The last link but one of a robot's wrist tilts between two cheeks and carries the flange's reducer. Datum: the crossing of the tilt axis and the tool axis.

- The cheeks leave 68 mm. Behind the tilt axis, the wrist's root begins at 55 mm. The link tilts 120° either way.
- Tilt reducer, on one side: its output seats 18 mm from the datum with a 50 mm pilot, and its 72 mm case reaches in to 21 mm.
- Bearing stub, on the other side: it seats at 32 mm with a 30 mm spigot. Six M5 x 70 screws on a 40 mm circle run from the stub to the output, at 70°, 110° and 150° to either side of the tool axis.
- Flange reducer, in front: seat at 48 mm, pilot 32 mm, eight M3 on 55 mm.
- A mitre pair, 27 mm across, meshes at the datum in grease.
- 12 kg acts 165 mm ahead; the drive peaks at 73 N m.
- 400 a year.

Almost every face here is a seat, and the outside is short and solid. A casting would need machining all over, so I mill the part from a 6061-T6 block, tumble it and paint it.

It is 64 mm wide, 2 mm clear of each cheek. The back is round at 52 mm, so it turns past the wrist's root with 3 mm to spare. The front is a flat nose for the flange reducer.

The output's 50 mm pilot and the 30 mm bore for the stub are cut from the same side in one clamping, so the tilt axis is straight. A 74 mm recess clears the reducer's case.

From the nose, a 29 mm bore runs in to the datum for the mitre gears. The six long screws lie beside and behind it. The nearest pass its wall with 1.5 mm of metal, so the pattern can't move forward.

An M10 x 1 port at the back lets grease in, and a dimple marks zero.

CAD program (CadQuery, mm):

```python
"""Tilt body."""

import math
import cadquery as cq


def polar(d, angles):
    return [(d / 2 * math.cos(math.radians(a)), d / 2 * math.sin(math.radians(a))) for a in angles]


def blind_hole(d, depth, pilot, deep):
    """A blind hole down from the origin; it ends in the drill's point."""
    profile = [(0, 0), (d / 2, 0), (d / 2, -depth)]
    if deep > depth:
        profile += [(pilot / 2, -depth), (pilot / 2, -deep)]
    profile.append((0, -deep - pilot / 2 * math.tan(math.radians(20))))
    return cq.Workplane("XZ").polyline(profile).close().revolve(360, (0, 0, 0), (0, 1, 0))


LEAD = 0.5  # lead-in chamfers
UNIT_5_BODY = 72
TILT_SIDE = 32
TILT_NOSE = 48
TILT_BORE = 30
UNIT_5_FACE = 18
TILT_RADIUS = 52

# The round back runs tangentially into the corners of the nose
tangent = math.atan2(32, TILT_NOSE) + math.acos(TILT_RADIUS / math.hypot(TILT_NOSE, 32))
tx, tz = TILT_RADIUS * math.cos(tangent), TILT_RADIUS * math.sin(tangent)

piece = (
    cq.Workplane("XZ")
    .moveTo(tx, -tz)
    .lineTo(TILT_NOSE, -32)
    .lineTo(TILT_NOSE, 32)
    .lineTo(tx, tz)
    .threePointArc((-TILT_RADIUS, 0), (tx, -tz))
    .close()
    .extrude(TILT_SIDE, both=True)
    .edges("|Y and >X")
    .fillet(2)
)

# reducer recess, output pilot and trunnion bore
recess = UNIT_5_BODY / 2 + 1
trunnion = (
    cq.Workplane("XY")
    .polyline([
        (0, TILT_SIDE),
        (recess, TILT_SIDE),
        (recess, UNIT_5_FACE + 2),
        (25 + LEAD, UNIT_5_FACE + 2),
        (25, UNIT_5_FACE + 2 - LEAD),
        (25, UNIT_5_FACE),
        (TILT_BORE / 2, UNIT_5_FACE),
        (TILT_BORE / 2, -TILT_SIDE + LEAD),
        (TILT_BORE / 2 + LEAD, -TILT_SIDE),
        (0, -TILT_SIDE),
    ])
    .close()
    .revolve(360, (0, 0, 0), (0, 1, 0))
)

# reducer 6 pilot and gear room
gear_room = (
    cq.Workplane("XY")
    .polyline([
        (TILT_NOSE, 0),
        (TILT_NOSE, 16 + LEAD),
        (TILT_NOSE - LEAD, 16),
        (40, 16),
        (40, 14.5),
        (0, 14.5),
        (0, 0),
    ])
    .close()
    .revolve(360, (0, 0, 0), (1, 0, 0))
)
piece = piece.cut(trunnion).cut(gear_room)

# M5 clearance
clearance = (
    cq.Workplane("XZ", origin=(0, UNIT_5_FACE, 0))
    .pushPoints(polar(40, (70, 110, 150, -150, -110, -70)))
    .circle(5.5 / 2)
    .extrude(UNIT_5_FACE + TILT_SIDE)
)

# M3 threads
thread = blind_hole(3, 7, 2.5, 8).val()
threads = (
    cq.Workplane("YZ", origin=(TILT_NOSE, 0, 0))
    .polarArray(55 / 2, 22.5, 360, 8)
    .eachpoint(lambda place: thread.moved(place), True)
)
piece = piece.cut(clearance).cut(threads)

# plug thread, and the oil way from it to the gear room
port = cq.Workplane("YZ", origin=(-TILT_RADIUS, -10, 0))
piece = piece.cut(port.circle(10 / 2).extrude(11))
piece = piece.cut(port.circle(9 / 2).extrude(TILT_RADIUS - 14 + 1))

# zero mark
piece = piece.cut(blind_hole(4, 2.5, 4, 2.5).translate((0, 5 - TILT_SIDE, TILT_RADIUS)))

result = piece
```
